- Cushions a patient's calf in a sling that hangs between two tubes.
- Datum: the knee axis and the plane of the tubes. The tubes are 20 mm across, 296 mm apart, and the sling runs from 27 to 290 mm below the knee.
- The sling is 3 mm thick, goes round each tube, and hangs 50 mm deep in the middle on a 110 mm radius. Each flank is straight for 104 mm between curve and tube.
- A thin facing is drawn over the pad and sewn down at the tubes.
- Sling and facing are both cut away behind the knee, in a bay 44 mm deep that spans the curve and runs 68 mm up each flank.
- The knee bends to 120°, where calf and thigh close on each other behind it.
- Load: up to 125 N, for hours.
- 300 a year.

Behind a knee bent to 120° there is no room for padding, so the pad's main feature is a bay in its knee end. It is 44 mm deep, spans the curved middle and runs 68 mm up each flank with a rounded outline, so flesh has somewhere to go and meets no corner.

Otherwise it is a flat piece of 8 mm foam, 263 mm long like the sling and about 288 mm wide, which bends into the hang by itself. With roughly 100 × 219 mm under the calf, 125 N is about 6 kPa. Soft upholstery foam gives 40% at 2 to 4 kPa and would be pressed nearly flat, so the sheet must be a firm grade, of at least 7 kPa at 40%. That leaves about 5 mm under the calf.

Each side stops 10 mm short of where the sling meets its tube. The facing can then dip over the foam's edge and run on over the tube to its seam, and there is no lump on the tube.

CAD program (CadQuery, mm):

```python
"""Calf pad."""

import math
import cadquery as cq

SIDES = (-1, 1)
CALF_Y = 148
TUBE_D = 20
TUBE_R = TUBE_D / 2
FOAM_T = 8
SLING_T = 3
CALF_SAG = 50
CALF_SAG_R = 110
CALF_SLING = (27, 290)
KNEE_RELIEF = 44
KNEE_RELIEF_SIDE = 68
SLEEVE_R = TUBE_R + SLING_T / 2
PAD_SHORT = 10

# The sling runs from sleeve to sleeve round a circle in the middle
HEIGHT = CALF_SAG_R - CALF_SAG
STRAIGHT = math.sqrt(CALF_Y ** 2 + HEIGHT ** 2 - (CALF_SAG_R + SLEEVE_R) ** 2)
SLOPE = math.atan2(CALF_SAG_R + SLEEVE_R, STRAIGHT) - math.atan2(HEIGHT, CALF_Y)
SIN, COS = math.sin(SLOPE), math.cos(SLOPE)


def curve_end(radius, side):
    """Where the curve of that radius runs into a flat flank, in Y and Z."""
    return side * radius * SIN, HEIGHT - radius * COS


def pad_end(radius, side):
    """Lies in the sling, and ends so far short of its sleeves."""
    y, z = curve_end(radius, side)
    flat = STRAIGHT - PAD_SHORT
    return y + side * flat * COS, z + flat * SIN


def knee_relief(side):
    """A bay behind the knee, where calf and thigh meet in deep flexion."""
    y, z = curve_end(CALF_SAG_R, side)
    # y runs outward from where the sling's curve ends
    flank = cq.Plane(origin=(CALF_SLING[0], y, z), xDir=(1, 0, 0), normal=(0, -SIN, side * COS))
    return (
        cq.Workplane(flank)
        .moveTo(-KNEE_RELIEF, -KNEE_RELIEF_SIDE)
        .lineTo(KNEE_RELIEF, -KNEE_RELIEF_SIDE)
        .lineTo(KNEE_RELIEF, 0)
        .ellipseArc(KNEE_RELIEF, KNEE_RELIEF_SIDE, 0, 180)
        .close()
        .extrude(CALF_SAG, both=True)
    )


middle = CALF_SAG_R - (SLING_T + FOAM_T) / 2
upper = middle - FOAM_T / 2
lower = middle + FOAM_T / 2

layer = (
    cq.Workplane("YZ")
    .workplane(offset=CALF_SLING[0])
    .moveTo(*pad_end(lower, -1))
    .lineTo(*curve_end(lower, -1))
    .threePointArc((0, HEIGHT - lower), curve_end(lower, 1))
    .lineTo(*pad_end(lower, 1))
    .lineTo(*pad_end(upper, 1))
    .lineTo(*curve_end(upper, 1))
    .threePointArc((0, HEIGHT - upper), curve_end(upper, -1))
    .lineTo(*pad_end(upper, -1))
    .close()
    .extrude(CALF_SLING[1] - CALF_SLING[0])
)

for side in SIDES:
    layer = layer.cut(knee_relief(side))

result = layer
```
